The base of a three-pole, 600 V, 400 A fuse holder that hangs on busbars. It carries all the live parts and keeps the phases apart. Datum: front face of its floor, middle bar, centre line.

- Bars 30 mm wide at 0 and ±60 mm height, front faces 32 mm behind the datum. Copper feet, and the key that turns the clamps, pass through the floor.
- Poles at 0 and ±78 mm.
- Fuse supports: two 4.8 mm tapping screws each, 22 mm either side of the pole, at heights +105.5 and -81.5, on seats 12 mm in front of the floor.
- Terminal boxes 47 x 32 mm, centred at -136.4; tightening torque 45 Nm.
- Fuse nuts end 139 mm in front of the floor; the cover closes at 142.
- Copper tracks: 4.8 mm tapping screws in line with the poles, at height -107 for all three, on seats 12 mm in front of the floor, and on the floor itself at +45 for the middle pole and -15 for the right one.
- Side walls, each over a switch carrier: two 3.5 mm tapping screws each, 21.5 mm in front of the floor, at heights ±86.
- Shields across both ends, beyond ±118, with their backs 92.5 mm in front of the floor.
- The cover's pivot is 76 mm in front of the floor, at height -142, or +142 with the cover at the other end. The bolt of its lock (at ±108) and the barbs of a contact guard (at +67.5) enter the outer walls about 118 mm in front of the floor.
- Between phases: 25.4 mm through air, 50.8 mm over surfaces.
- Fault load 650 N across a fuse.
- Room 250 mm wide, 324 high.
- 4,000 a year.

One insulating piece has to hold everything in place, so I mould it in flame-retardant PA6 with 30% glass. The floor is 3 mm thick, 244 x 319 mm.

Two barriers rise up to 141 mm from it. They taper from 4 mm to about 1.5 mm, which is the draft that lets so deep a wall leave the tool. The terminal boxes are only 31 mm apart, and the short way over surfaces runs round the barriers' lower ends. A rib 12 mm wide across each lower end lengthens it.

Each box sits in a pocket 30 mm deep with 0.2 mm play. Its 45 Nm presses opposite corners with about 1 kN (45 / 0.047), so ribs 3 mm thick tie the pockets to each other and to the outer walls. Ribs also brace the fuse supports' bosses. All screw bosses are blind, so that no screw tip faces a bar. Frames and ribs behind the floor stiffen it above, below and between the bars.

The part in FreeCAD (millimetres):

```python
"""Chassis. y runs to the rear and z up; the brief's datum lies at y = 95, z = 220."""

import FreeCAD as App
import Part
from FreeCAD import Vector
from math import cos, radians, sin, tan

DRAFT = 0.6
WALL = 2.5
PLAY = 0.2
SIDES = (-1, 1)
HALF, MID, REAR = 125, 220, 123
BOTTOM, TOP = MID - 162, MID + 162
PITCH = 78
POLES = (-PITCH, 0, PITCH)
BARRIERS = (-PITCH / 2, PITCH / 2)
FLOOR, BACK = 95, 98
CHASSIS_HALF, CHASSIS_END = 111.3, 159.3
BARRIER_T, BARRIER_DRAFT, BARRIER_Y, OUTER_Y, BAYS_HALF, SEAT_Y = 4, 0.5, -46, -31, 110.5, 83
CREEP_RIB_W, CREEP_RIB_H = 12, 45
SIDE_IN = HALF - 3
CUPS = [(73.5, MID + s * 86) for s in SIDES]
CUP_FLOOR = HALF - 5
VENTS, VENT_Y, VENT_L, VENT_W = (19, 31.5, 44), 70, 40, 3.5
BAY_PADS = ((44, 61, MID - 10, MID + 8), (77, 87, MID - 12.5, MID - 4))
PIVOT_Y = 19
PIVOT_Z = MID - 142
CHEEK_R = 64.5
FACE_Y = -58
FACE_Z = 232
LOCK_Z = 328
BOLT_Y = (-25, -20)
BOLT_PITCH = 133
BOLTS = (FACE_Z - BOLT_PITCH / 2, FACE_Z + BOLT_PITCH / 2)
TRACK_SCREW_L = 16
WALL_SCREW_L = 9.5
BAR_Y = 127
BAR_HALF = 15
BAR_PITCH = 60
BAR_ROOM = 107
BARS = (MID + BAR_PITCH, MID, MID - BAR_PITCH)
TRACK_W = 32
TRACK_T = 5
TRACK_R = 5
RISER = 27
LINE_RISER = BOLTS[1] + RISER
LOAD_RISER = BOLTS[0] - RISER
HANDS, RUN_SCREW, TAIL_SCREW, JOGGLE = (1, 1, -1), 45, 113, 19.5
FOOT_SHIFT = 8.5
TAIL_Y = SEAT_Y - TRACK_T
EAR_X = 22
EAR_T = 4
GUARD_Y = -41
GUARD_LOW = 262
GUARD_HIGH = 313
GUARD_SNAP_Y, GUARD_SNAP_Z, GUARD_SNAP_W = -25.5, (GUARD_LOW + GUARD_HIGH) / 2, 10
CLAMP_X = 31.5
CLAMP_W = 26
BOX_W = 47
BOX_L = 32
BOX_Z = 83.6
BOX_POCKET = 30
TRACK_SCREWS = [(x + s * EAR_X, SEAT_Y - EAR_T, z) for z in (LINE_RISER, LOAD_RISER) for x in POLES for s in SIDES] + [(x, TAIL_Y, TAIL_SCREW) for x in POLES]
TRACK_SCREWS += [(x, FLOOR - TRACK_T, bar + RUN_SCREW) for x, bar in zip(POLES, BARS)][1:]

X, Y, Z = Vector(1, 0, 0), Vector(0, 1, 0), Vector(0, 0, 1)


def front(y):
    """Sketch plane in x and z; it extrudes toward the front."""
    return App.Placement(Vector(0, y, 0), App.Rotation(X, 90))


def side(x):
    """Sketch plane in y and z."""
    return App.Placement(Vector(x, 0, 0), App.Rotation(Vector(1, 1, 1), 120))


def block(x0, x1, z0, z1, start, end, taper=0):
    """A block by its edges in x and z; the taper narrows it from start to end in y."""
    x0, x1 = sorted((x0, x1))
    z0, z1 = sorted((z0, z1))
    d = abs(end - start) * tan(radians(taper))
    if start < end:
        return Part.makeWedge(x0, start, z0, z0 + d, x0 + d, x1, end, z1, z1 - d, x1 - d)
    return Part.makeWedge(x0 + d, end, z0 + d, z0, x0, x1 - d, start, z1 - d, z1, x1)


def shape(*corners):
    """A polygon by its corners in y and z, extruded over the half width."""
    wire = Part.makePolygon([Vector(0, y, z) for y, z in corners + corners[:1]])
    return Part.Face(wire).extrude(Vector(HALF, 0, 0))


def outline(arcs):
    """A closed wire of arcs, joined by straight lines."""
    edges = []
    for a, b in zip(arcs, arcs[1:] + arcs[:1]):
        edges += [a, Part.makeLine(a.Vertexes[-1].Point, b.Vertexes[0].Point)]
    return Part.Wire(edges)


def rounded(u0, u1, v0, v1, r, height):
    """A rounded rectangle by its edges, at a height over the sketch plane."""
    centres = ((u1 - r, v1 - r), (u0 + r, v1 - r), (u0 + r, v0 + r), (u1 - r, v0 + r))
    return outline([Part.makeCircle(r, Vector(u, v, height), Z, 90 * i, 90 * i + 90) for i, (u, v) in enumerate(centres)])


def polar(r, angle):
    """A place in y and z about the cover's pivot."""
    return PIVOT_Y + r * cos(radians(angle)), PIVOT_Z + r * sin(radians(angle))


def guide(half, height):
    """Outline of a curved guide by half its width, at a height over the sketch plane."""
    r = CHEEK_R + 0.5 + WALL / 2
    pivot = Vector(PIVOT_Y, PIVOT_Z, height)
    return Part.Wire([
        Part.makeCircle(r + half, pivot, Z, 10, 55),
        Part.makeCircle(half, Vector(*polar(r, 55), height), Z, 55, 235),
        Part.makeCircle(r - half, pivot, Z, 10, 55),
        Part.makeCircle(half, Vector(*polar(r, 10), height), Z, 190, 370),
    ])


def vents(depth):
    slots = []
    r, reach = VENT_W / 2, (VENT_L - VENT_W) / 2
    for z in [MID + s * z for s in SIDES for z in VENTS]:
        wire = outline([
            Part.makeCircle(r, Vector(VENT_Y + reach, z, 0), Z, -90, 90),
            Part.makeCircle(r, Vector(VENT_Y - reach, z, 0), Z, 90, 270),
        ])
        slot = Part.Face(wire).extrude(Vector(0, 0, -depth))
        slot.Placement = side(CHASSIS_HALF + WALL)
        slots.append(slot)
    return slots


low, high = MID - CHASSIS_END, MID + CHASSIS_END
chassis = block(0, SIDE_IN, low, high, BACK, FLOOR)
# phase barrier, which runs on past the fuses into the cover
barrier = block(BARRIERS[1] - BARRIER_T / 2, BARRIERS[1] + BARRIER_T / 2, low, high, FLOOR, BARRIER_Y, BARRIER_DRAFT)
# rib across its end, for creepage between the terminals
creep_rib = block(BARRIERS[1] - CREEP_RIB_W / 2, BARRIERS[1] + CREEP_RIB_W / 2, low, low + WALL, FLOOR, FLOOR - CREEP_RIB_H, BARRIER_DRAFT)
# outer wall
wall = block(CHASSIS_HALF - 3, CHASSIS_HALF + WALL, low, high, FLOOR, OUTER_Y, DRAFT)
chassis = chassis.fuse([barrier, creep_rib, wall])

# both step back for the shields, and the barrier seats the guard
steps = [
    shape((WALL, MID + s * BAYS_HALF), (FACE_Y, MID + s * (BAYS_HALF - 0.7)), (FACE_Y, MID + s * MID), (WALL, MID + s * MID))
    for s in SIDES
]
steps.append(shape((GUARD_Y, GUARD_LOW), (FACE_Y, GUARD_LOW - 1), (FACE_Y, GUARD_HIGH + 1), (GUARD_Y, GUARD_HIGH)))
chassis = chassis.cut(steps)
chassis = chassis.cut(block(CHASSIS_HALF, HALF, BOTTOM, TOP, FLOOR, 0))

# blind bosses for the side wall
length = CUP_FLOOR - WALL - CHASSIS_HALF
chassis = chassis.fuse([Part.makeCone(4, 4 - length * tan(radians(1)), length, Vector(CHASSIS_HALF, y, z), X) for y, z in CUPS])
length = WALL_SCREW_L + 0.6
chassis = chassis.cut([Part.makeCylinder(1.45, length, Vector(CUP_FLOOR - length, y, z), X) for y, z in CUPS])

# pads that locate the switch carrier through its windows
chassis = chassis.fuse([block(CHASSIS_HALF, CHASSIS_HALF + 1.5, z0, z1, y0, y1) for y0, y1, z0, z1 in BAY_PADS])

# curved guides: they hold the cover's cheek down until it is nearly open
curve = Part.makeLoft([guide(WALL / 2, 0), guide(WALL / 2 - 5.8 * tan(radians(1)), 5.8)], True, True)
curves = [curve, curve.mirror(Vector(0, MID, 0), Y)]
for curve in curves:
    curve.Placement = side(CHASSIS_HALF)
chassis = chassis.fuse(curves)

# vents, the lock's keeper at each end, and the hole for the guard's barb
x0, x1 = CHASSIS_HALF + WALL - 7, CHASSIS_HALF + WALL
openings = vents(7)
for s in SIDES:
    openings.append(block(x0, x1, MID + s * (LOCK_Z - 3 - MID), MID + s * (BAYS_HALF + 1), BOLT_Y[0] - 0.4, BOLT_Y[1] + 1))
openings.append(block(x0, x1, GUARD_SNAP_Z - GUARD_SNAP_W / 2 - 1, GUARD_SNAP_Z + GUARD_SNAP_W / 2 + 1, GUARD_SNAP_Y, GUARD_SNAP_Y + 5))
chassis = chassis.cut(openings)

# lug that steadies the holder on the middle bar
chassis = chassis.fuse(block(CHASSIS_HALF - 12, CHASSIS_HALF, MID - 1.7, MID + 1.7, BACK, BAR_Y, DRAFT))
chassis = chassis.fuse(chassis.mirror(Vector(0, 0, 0), X))

for s in SIDES:  # rear frames above and below the bars
    z0, z1 = sorted((MID + s * BAR_ROOM, MID + s * CHASSIS_END))
    chassis = chassis.fuse(block(-CHASSIS_HALF, CHASSIS_HALF, z0, z1, BACK, REAR, DRAFT))
    d = (REAR - BACK) * tan(radians(DRAFT))
    pockets = []
    for x0, x1 in zip((1 - CHASSIS_HALF, *BARRIERS), (*BARRIERS, CHASSIS_HALF - 1)):
        pocket = Part.makeLoft([
            rounded(x0 + 1, x1 - 1, z0 + 2, z1 - 2, 1.5, 0),
            rounded(x0 + 1 + d, x1 - 1 - d, z0 + 2 + d, z1 - 2 - d, 1.5 - d, REAR - BACK),
        ], True, True)
        pocket.Placement = front(REAR)
        pockets.append(pocket)
    chassis = chassis.cut(pockets)

# ribs between the bars
ribs = []
for z in [MID + s * BAR_PITCH / 2 for s in SIDES]:
    ribs.append(block(-CHASSIS_HALF, CHASSIS_HALF, z - 1.7, z + 1.7, BACK, BAR_Y, DRAFT))
chassis = chassis.fuse(ribs)

# terminal pockets, braced where the screw's torque presses the box's corners
w, h = BOX_W / 2 + PLAY, BOX_L / 2 + PLAY
end = FLOOR - BOX_POCKET
braces = []
for z in [BOX_Z + s * (BOX_L / 2 - 1.5) for s in SIDES]:
    braces.append(block(1 - CHASSIS_HALF, CHASSIS_HALF - 1, z - 1.5, z + 1.5, FLOOR, end, DRAFT))
for x in POLES:
    braces.append(block(x - w - 3, x + w + 3, BOX_Z - h - 3, BOX_Z + h + 3, FLOOR, end, DRAFT))
pockets = [block(x - w, x + w, BOX_Z - h, BOX_Z + h, FLOOR, end, -DRAFT) for x in POLES]
chassis = chassis.fuse(braces[0].fuse(braces[1:]).cut(pockets))

# way for tail and cable
w = (TRACK_W + 3) / 2
chassis = chassis.cut([block(x - w, x + w, BOX_Z - BOX_L, BOX_Z + BOX_L, FLOOR - BOX_POCKET, SEAT_Y, 1) for x in POLES])

# ribs that brace the pedestals' bosses
ribs = []
for z in (LINE_RISER, LOAD_RISER):
    starts = [1 - CHASSIS_HALF] + [x + EAR_X for x in POLES]
    ends = [x - EAR_X for x in POLES] + [CHASSIS_HALF - 1]
    for x0, x1 in zip(starts, ends):
        ribs.append(block(x0, x1, z - WALL / 2, z + WALL / 2, FLOOR, SEAT_Y, DRAFT))
    for x in [x + s * EAR_X for x in POLES for s in SIDES]:
        ribs.append(block(x - 1, x + 1, z - 10, z + 10, FLOOR, SEAT_Y, DRAFT))
chassis = chassis.fuse(ribs)

# windows for the feet and the clamps' key
windows = []
for x, hand, bar in zip(POLES, HANDS, BARS):
    x0 = x - hand * (TRACK_W / 2 + FOOT_SHIFT + 0.4)
    x1 = x + hand * (CLAMP_X + CLAMP_W / 2 - FOOT_SHIFT + 0.4)
    windows.append(block(x0, x1, bar - BAR_HALF - 0.3, bar + JOGGLE + TRACK_R + TRACK_T / 2, BACK, SEAT_Y))
chassis = chassis.cut(windows)

# blind bosses, so that no screw faces a bar
bosses, holes = [], []
for x, y, z in TRACK_SCREWS:
    tip = y + TRACK_SCREW_L + 0.7
    start, end = (FLOOR, SEAT_Y) if y < SEAT_Y else (BACK, tip + 2)
    length = abs(end - start)
    bosses.append(Part.makeCone(5, 5 - length * tan(radians(1)), length, Vector(x, start, z), Vector(0, end - start, 0)))
    holes.append(Part.makeCylinder(2, tip - y, Vector(x, y, z), Y))
chassis = chassis.fuse(bosses).cut(holes)

result = chassis.removeSplitter()
Part.show(result)
```
